Seven link joints of a robot arm each hold two taper roller bearings, 40 x 68 x 19. In every joint the two cups bear on a fixed rib, 6 mm wide with a 60 mm opening. The cones sit on a 40 mm pin, and a central screw presses them toward each other with 45 kN.

Design the ring that goes between the cones and decides how hard the bearings are preloaded. The cone faces it touches are 40 mm inside and 47 mm outside; the rollers' cages start beyond that. Rib widths vary a little from joint to joint. Grease from a nipple must get past the ring to both bearings. We need 2100 a year.

The preload depends on the difference between this ring and the rib, and a few hundredths change it. The bearings' widths count too: within normal tolerances each cone face can stand up to 0.32 mm further out than the cup face on the rib. So the ring's ends are ground to suit each joint.

A ring 6 mm long like the rib would have nothing to grind off. A joint can need up to about 6.7 mm, and there a 6 mm ring would let the screw overload the bearings. The ring is therefore turned 6.8 mm long, and then ground to the length measured in its joint. At most about 0.8 mm comes off, half of it from each end, so that a little of the chamfers stays.

Its bore is 40.1 mm, to slide over the pin. Outside it is 47 mm, the full width of the cone faces, and 6.5 mm remain all round to the rib for grease. With 0.5 mm chamfers the end faces measure 335 mm², and grinding only widens them, so 45 kN gives at most 134 MPa. C45 bears that without hardening.

Turning from tube wastes little and suits the simple section.

The part in CadQuery (millimetres):

```python
"""Cone spacer."""

import cadquery as cq

LEAD_IN = 0.5
EYE_RIB_HALF = 3
PIN_D = 40
SPACER_D = 47
SPACER_STOCK = 0.8  # for grinding, half on each end


def sleeve(outer, inner, length):
    return (
        cq.Workplane("XY")
        .circle(outer / 2)
        .circle(inner / 2)
        .extrude(length)
        .edges("%CIRCLE")
        .chamfer(LEAD_IN)
    )


CONE_SPACER = (SPACER_D, PIN_D + 0.1, 2 * EYE_RIB_HALF + SPACER_STOCK)  # as turned; ground to suit each eye, it sets the pair's preload

result = sleeve(*CONE_SPACER)
```
